The outer end of a hairspring needs an anchor that can be turned about the swing axis to adjust the spring, then clamped. It also carries the coil's current, up to 1.6 mA, from the spring into the frame.

It lies on the outer face of a steel arm, under a brass seat with a 5.6 mm head and a 3.5 mm centring land; the seat is made for 0.8 mm of material. The arm's end is a 6.8 mm round on the axis, and the arm leaves it sideways.

Measured inward from the arm's outer face, the spring is 2.05 to 2.55 mm deep, and its tail ends 4.3 mm from the axis, straight above it. The tail is soldered. A feeler wire sweeps past at 3.25 mm deep and must not be touched. The person adjusting it works from the front. Spring torque is under 3 µN m. 400 a year, for indoor use.

The anchor must conduct, take solder and fold, so it is C260 brass, laser-cut from 0.8 mm sheet, bent once and tinned.

The body is a ring of 6.4 mm with a 3.7 mm hole. It turns freely on the 3.5 mm land until the seat is tightened, and the seat's head then bears on nearly 1 mm of ring all round.

A finger 2 mm wide runs up from the ring and folds inward over the end of the arm. Its inner face is 4.3 mm from the axis, where the spring's tail ends, and 0.9 mm clear of the arm. It reaches 2.55 mm inward, which covers the full width of the spring and stops 0.7 mm short of the feeler. The inside bend radius is 0.7 mm.

Opposite the finger, a tab 2.4 mm wide extends to 5.6 mm from the axis. It stands clear below the seat's head, where tweezers can turn the lever from the front.

The model, in CadQuery:

```python
"""Zero lever."""

import cadquery as cq

ARM_OUT = 9.8  # outer face of the arm, from the middle of the coil
FORMER_H = 9.2
FORMER_T, CHEEK_H = 0.3, 0.4
RIM = FORMER_H / 2 + FORMER_T + CHEEK_H
SADDLE_T = 0.5
COIL_FACE = RIM + SADDLE_T
BOSS_H = 1.45
CLAMPED_T = 0.8  # the sheet, clamped under the seat's head
CLAMPED_HOLE_D = 3.7
ANCHOR_R = 4.3
SPRING_Z = COIL_FACE + BOSS_H  # its inner face
LEVER_D = 6.4
LEVER_TAB_W, LEVER_TAB_L = 2.4, 5.6
LEVER_FINGER_W = 2
LEVER_BEND_R = 0.7
LEVER_REACH = ARM_OUT - SPRING_Z


def finger_section(plane, root, inner, thickness, radius, reach):
    """A sheet on y = 0 from x = root, folded down with its inner face at x = inner."""
    outer_radius = radius + thickness
    return (
        cq.Workplane(plane)
        .moveTo(root, 0)
        .lineTo(inner - radius, 0)
        .tangentArcPoint((radius, -radius))
        .lineTo(inner, -reach)
        .lineTo(inner + thickness, -reach)
        .lineTo(inner + thickness, -radius)
        .tangentArcPoint((-outer_radius, outer_radius))
        .lineTo(root, thickness)
        .close()
    )


tab = (
    cq.Workplane("XY")
    .center(0, -LEVER_TAB_L / 2)
    .rect(LEVER_TAB_W, LEVER_TAB_L)
    .extrude(CLAMPED_T)
)
finger = finger_section(
    "YZ", 0, ANCHOR_R, CLAMPED_T, LEVER_BEND_R, LEVER_REACH
).extrude(LEVER_FINGER_W / 2, both=True)

lever = (
    cq.Workplane("XY")
    .circle(LEVER_D / 2)
    .extrude(CLAMPED_T)
    .union(tab)
    .union(finger)
    .faces(">Z")
    .workplane(origin=(0, 0, 0))
    .hole(CLAMPED_HOLE_D)
)

result = lever
```
